We need the flat panel that closes each long side of an outdoor robot's body, to IP54; 100 a year. Datum: the body's sill at mid-length, x along, z up.

The body's skin ends at x ±387 at the sill, leans inward by 6.5°, and tops out at z 234 with 28 mm shoulders. The base's underside is at z −6 and must be covered too. A 2 mm rim strip will be joined for good along your ends and top, flush with the edge, and 1.5 clear of the skin. A 2 mm recess tray with a 266 × 120 mouth centred at (0, 111) and a ledge are joined to your inner face; the ledge, 430 long at the lower edge, lies on the base and is screwed to it from below. All three are 5052 aluminium.

Behind you is a frame with M4 threads at (0, 220), (±332, 220), (±359, 126) and (±371, 15). A foam gasket between you and the frame pushes outward.

The rim, tray and ledge have to be joined to this panel without leaks, so it is the same alloy, 5052, and they are welded on before the paint. At 2 mm it matches the rim and tray, which makes the weld even.

The outline follows the skin at 1.5 + 2 = 3.5 mm outside it, so the rim's outer face ends flush. That gives 782 mm at the bottom, a height of 243.5 mm and shoulders of 28 + 3.5 = 31.5 mm. The lower edge runs down to z −6 and hides the base's edge.

The blank is laser cut and stays flat; the separate rim gives it its depth, so no press tool is needed. The opening is the tray's mouth, 266 × 120, with 2 mm corners. Seven 4.5 mm holes take the M4 screws, spread along the top and both ends to hold the panel against the foam. The lower edge has no screws of its own between the ends: the ledge holds it there.

The part in FreeCAD (millimetres):

```python
"""Side plate, drawn flat: x runs along the body, y is the brief's z, up from the sill, and z points outward from the inner face."""

import math
import FreeCAD as App
import Part
from FreeCAD import Vector

SHEET = 2
PLATE = 6
SILL, DECK = 266, 500
HOOD_H = DECK - SILL
HALF_LENGTH = 387
LEAN = 6.5
SHOULDER = 28
RIM_GAP = 1.5
RECESS_W = 266
RECESS_H = 120
RECESS_Z = 111
CLEARANCE = {3: 3.4, 4: 4.5, 5: 5.5, 6: 6.6, 8: 9}


def upright(shape):
    """The edges through the thickness of the sheet."""
    return [e for e in shape.Edges if abs(e.CenterOfMass.z - SHEET / 2) < 0.01]


def mirrored(half):
    """A whole outline, anticlockwise, from its +x half."""
    return [*half, *[(-x, y) for x, y in half[::-1]]]


def end_y(z, out=0):
    """Half the length of the skin at a height above the sill, moved outward by out."""
    return HALF_LENGTH + out / math.cos(math.radians(LEAN)) - z * math.tan(math.radians(LEAN))


def hood(out, low):
    return mirrored([(end_y(low, out), low), (end_y(HOOD_H + out, out), HOOD_H + out)])


SIDE_SCREWS = [(0, HOOD_H - 14), *mirrored([(end_y(15, -14), 15), (end_y(126, -14), 126), (332, HOOD_H - 14)])]

out = RIM_GAP + SHEET
points = [Vector(x, y, 0) for x, y in hood(out, -PLATE)]
plate = Part.Face(Part.makePolygon(points + points[:1])).extrude(Vector(0, 0, SHEET))
plate = plate.makeFillet(1, [e for e in upright(plate) if e.CenterOfMass.y < 0])
plate = plate.makeFillet(SHOULDER + out, [e for e in upright(plate) if e.CenterOfMass.y > HOOD_H])

recess = Part.makeBox(RECESS_W, RECESS_H, SHEET, Vector(-RECESS_W / 2, RECESS_Z - RECESS_H / 2, 0))
recess = recess.makeFillet(2, upright(recess))
holes = [Part.makeCylinder(CLEARANCE[4] / 2, SHEET, Vector(x, y, 0)) for x, y in SIDE_SCREWS]

result = plate.cut([recess, *holes])
Part.show(result)
```
